A lid on a household robot turns on two hinge arms, and this part keeps one arm's pins down in their half-round seats and stops the lid when open. Take the pin axis as datum, y to the rear, z up. The ABS seat face lies at z 0, in a recess 36 mm wide from y -14 to 5.5, its rear corners cut from (18, 1.25) to (14.25, 5.5). The arm is 18 mm wide, with 5 mm pins reaching 13.5 mm each side of its middle and a hub of 3.6 mm radius. Open, its flat spoke lies forward of the axis with its top at z 0.5, and the arm curls back overhead at a radius of 15 mm. Covering parts leave 5 mm of height, 4.3 at the rear corners. A user leaning on the open lid puts 2 N m on each hinge. We need 1,000,000 a year.

Two jobs meet here: holding pins down and taking 2 N m from the open lid. I make one acetal moulding with two legs over the pins and a bridge between them, in front of the axis. Acetal slides on the pins without grease.

The bridge spans 18.8 mm, is 7.5 mm wide and 4.3 mm thick, and its underside lies at z 0.5, where the spoke meets it. At about 10 mm from the axis the load is 2,000/10 = 200 N. With the legs held only at their screws, 26.8 mm apart, the bridge sees at most about 40 MPa, which acetal stands. Its top front corner lies 14.2 mm from the axis, inside the arm's 15 mm curl.

Behind the bridge the slot is open, so the hub can turn. Half-round grooves of 5.2 mm clear the pins and end blind at 13.8 mm. Two 2.6 mm screws sit beside the bridge, in line with its load. Everything opens up or down, so a plain two-part mould split at the seat makes it.

The part in build123d (millimetres):

```python
"""Hinge cover."""

from functools import cache
from build123d import *

DRAFT = 1  # degrees, walls
MEDIUM = (2.6, 8, 4.9, 2.2)


def both_sides(*places):
    return [(side * x, y) for x, y in places for side in (1, -1)]


HINGE_W = 18
HINGE_PIN = 5
HINGE_SCREWS, HINGE_SEAT, HINGE_PIN_END = both_sides((13.4, -9.5)), 2.5, 13.5
HINGE_STOP = 0.5


def outline(*corners, r=0):
    """A flat face through the corners; a third value, or r, rounds a corner."""
    if sum(a[0] * b[1] - a[1] * b[0] for a, b in zip(corners, corners[1:] + corners[:1])) < 0:
        corners = corners[::-1]
    face = Face(Wire.make_polygon([corner[:2] for corner in corners]))
    for corner in corners:
        if radius := corner[2] if len(corner) > 2 else r:
            face = face.fillet_2d(radius, [face.vertices().sort_by_distance(corner[:2])[0]])
    return face


def rect(x0, x1, y0, y1, r=0):
    return outline((x0, y0), (x1, y0), (x1, y1), (x0, y1), r=r)


def symmetric(*corners, r=0):
    """An outline whose corners are given for x > 0."""
    return outline(*corners, *[(-x, *rest) for x, *rest in corners[::-1]], r=r)


def disc(d, at=(0, 0)):
    return Face(Wire.make_circle(d / 2, Plane((*at, 0))))


def discs(d, places):
    return [disc(d, at) for at in places]


def prisms(sketch, z0, z1, draft=DRAFT, on=Plane.XY):
    """The faces of the sketch extruded from z0 to z1, narrowing on the way by the draft."""
    solids = []
    for face in (face for item in (sketch if isinstance(sketch, list) else [sketch]) for face in item.faces()):
        solid = Solid.extrude(Pos(0, 0, z0) * face, (0, 0, z1 - z0))
        if draft:
            sides = [side for side in solid.faces() if side.bounding_box().size.Z > 1e-3]
            solid = solid.draft(sides, Plane((0, 0, z0), z_dir=(0, 0, z1 - z0)), draft)
        solids.append((on.location if isinstance(on, Plane) else on) * solid)
    return solids


def pad(sketch, z0, z1, draft=DRAFT, on=Plane.XY):
    """Adds the sketch from its root z0 to its tip z1."""
    add(prisms(sketch, z0, z1, draft, on))


def pocket(sketch, z0, z1, draft=DRAFT, on=Plane.XY):
    """Cuts the sketch from its mouth z0 to its floor z1."""
    add(prisms(sketch, z0, z1, draft, on), mode=Mode.SUBTRACT)


def pierce(sketch, z0, z1, on=Plane.XY):
    """Cuts straight through a thin wall."""
    pocket(sketch, z0, z1, 0, on)


def clearance(places, z0, z1, screw):
    pierce(discs(screw[0] + 0.3, places), z0, z1)


def hinge_seat(grow):
    """The plan of a hinge cover about its hinge."""
    return symmetric((17.5 + grow, -13.5 - grow), (17.5 + grow, 1 + grow / 2), (14 + grow / 2, 5 + grow), r=1.5 + grow)


@cache
def make_hinge_cover():
    """Two legs keep the arm's pins down; the bridge between them is the open lid's stop."""
    slot = HINGE_W / 2 + 0.4
    with BuildPart() as cover:
        pad(hinge_seat(0), 0, 4)
        pad(rect(-slot - 1, slot + 1, -13.4, -5), 4, 4.8)
        pocket(rect(-slot, slot, -6, 20), 5, 0)
        pierce(rect(-slot, slot, -20, 0), 0, HINGE_STOP)
        pierce(disc(HINGE_PIN + 0.2), -HINGE_PIN_END - 0.3, HINGE_PIN_END + 0.3, Plane.YZ)
        clearance(HINGE_SCREWS, 0, 4, MEDIUM)
        pierce(discs(5.3, HINGE_SCREWS), HINGE_SEAT, 5)
    return cover.part


result = make_hinge_cover()
```
